Above the deck of a truck-mounted robot, a camera and an aerial sit on a plastic head of 0.9 kg in all, and this part holds that head 140 mm above the arm that supports it. The arm below and the head above each have four 4.5 mm holes on a 25.4 mm circle, in line with each other, and a flat seat 40 mm across; two 3 mm cables with their plugs rise through the middle, where the arm's hole is 13 mm. Rain, sun and road shocks of about 5 g are to be expected, and 100 are made a year.

The cables want a hollow part and the screws want thick walls, so I choose a heavy stock tube of 6061, 34.9 mm outside and 15.9 mm inside. It only has to be sawn to 140 mm, drilled, tapped and painted.

The wall is 9.5 mm, and the 25.4 mm screw circle runs along its middle. Each M4 thread, 10 mm deep, so has about 2.8 mm of metal on both sides, and no flange or welded plate is needed. Both ends are alike, so the neck can't be fitted upside down.

Strength is no issue: 0.9 kg at 5 g, 180 mm up, gives about 8 N m, or 7,900 / 4,000 mm³ = 2.0 MPa. A thinner tube would carry that too, but would have no room for the threads.

The part in FreeCAD (millimetres):

```python
"""Sensor neck."""

import math
import FreeCAD as App
import Part
from FreeCAD import Vector

NECK_H = 140
NECK_D = 34.925
PITCH = {2.5: 0.45, 3: 0.5, 4: 0.7, 5: 0.8, 6: 1, 8: 1.25, 10: 1.5, 12: 1.75, 16: 1, 18: 1, 20: 1.5, 50: 1, 70: 1, 82: 1, 102: 1}  # fine from M16


def tapped(spots, m, depth):
    """Cutters for tapped holes. A tap drill runs two pitches past its thread."""
    cutters = []
    for point, direction in spots:
        start = point - direction * 0.5
        thread = Part.makeCylinder(m / 2, depth + 0.5, start, direction)
        tap_drill = Part.makeCylinder((m - PITCH[m]) / 2, depth + 0.5 + 2 * PITCH[m], start, direction)
        cutters.append(thread.fuse(tap_drill))
    return cutters


def on_circle(pcd, count, z, start=0, down=False):
    """Hole spots as (point, drilling direction); down is for holes in an underside."""
    direction = Vector(0, 0, 1 if down else -1)
    angles = [math.radians(start + k * 360 / count) for k in range(count)]
    return [(Vector(pcd / 2 * math.cos(a), pcd / 2 * math.sin(a), z), direction) for a in angles]


def make_ring(bore, d, height, holes):
    ring = Part.makeCylinder(d / 2, height)
    ring = ring.cut(Part.makeCylinder(bore / 2, height + 2, Vector(0, 0, -1)))
    return ring.cut(holes).removeSplitter()


NECK_PCD = 25.4
NECK_BORE = 15.875
NECK_HOLES = tapped(on_circle(NECK_PCD, 4, NECK_H, 45) + on_circle(NECK_PCD, 4, 0, 45, True), 4, 10)

result = make_ring(NECK_BORE, NECK_D, NECK_H, NECK_HOLES)
Part.show(result)
```
